- Keeps arc vapour off what lies behind the contacts of a vacuum interrupter. One piece must serve on both stems, so 40,000 are needed a year.
- Each stem has a 26.9 mm seat that ends at a collar face; measure from that face, away from the contact.
- On the moving stem it covers a bellows of 50 mm diameter, from 3.4 to 58 mm, and its 53 mm end ring, which ends at 4.1 mm. The collar there is 50 mm across, with a 0.5 mm chamfer.
- On the fixed stem it holds a flat getter ring, 47 x 39 x 0.4 mm, round a 33 mm collar. Behind it a 46 mm spigot starts at 27 mm, and wider metal at 32.6 mm.
- The contact's rim is 65 mm across and lies 21 to 26 mm in front of the collar face.
- A floating shield with a 77 mm mouth surrounds it; keep 9 mm clear.
- High voltage, high vacuum, brazing at 870 °C.

A plain cup does both jobs, so one draw tool makes all 40,000. I blank, draw and pierce it from 0.8 mm 304L, which is non-magnetic round the conductor, then deburr and electropolish it, because sharp points start discharges.

The outside is 58, which leaves 9.5 to the 77 mouth. Inside, 56.4 clears the 53 end ring by 1.7 all round.

The cup is 27 high, so its rim stands 26.2 past the collar face. A straight line from the contact's rim past the cup's rim drops 3.5 in radius over at least 47 mm. By the bellows' far end, 32 mm on, it has dropped at most 2.4 more and is still outside the bellows.

The 4 mm inside radius rounds the edge facing the arc, yet leaves a flat floor 48.4 across for the 47 getter. The 27 hole slips over the seat with 0.1 play and the floor rests on the collar.

CAD program (CadQuery, mm):

```python
"""Stem shield. Serves as fixed shield and as bellows shield.

The floor's outer face lies on z = 0, so the stem's collar face is at z = 0.8. The rim is up, away from the contact.
"""

import cadquery as cq

SHIELD_D, SHIELD_H, SHIELD_T, SHIELD_R = 58, 27, 0.8, 4
SEAT_D = 27

shield = (
    cq.Workplane("XY")
    .circle(SHIELD_D / 2)
    .extrude(SHIELD_H)
    .faces("<Z")
    .edges()
    .fillet(SHIELD_R + SHIELD_T)
    .faces(">Z")
    .shell(-SHIELD_T)
    .faces("<Z")
    .workplane()
    .hole(SEAT_D)
)

result = shield
```
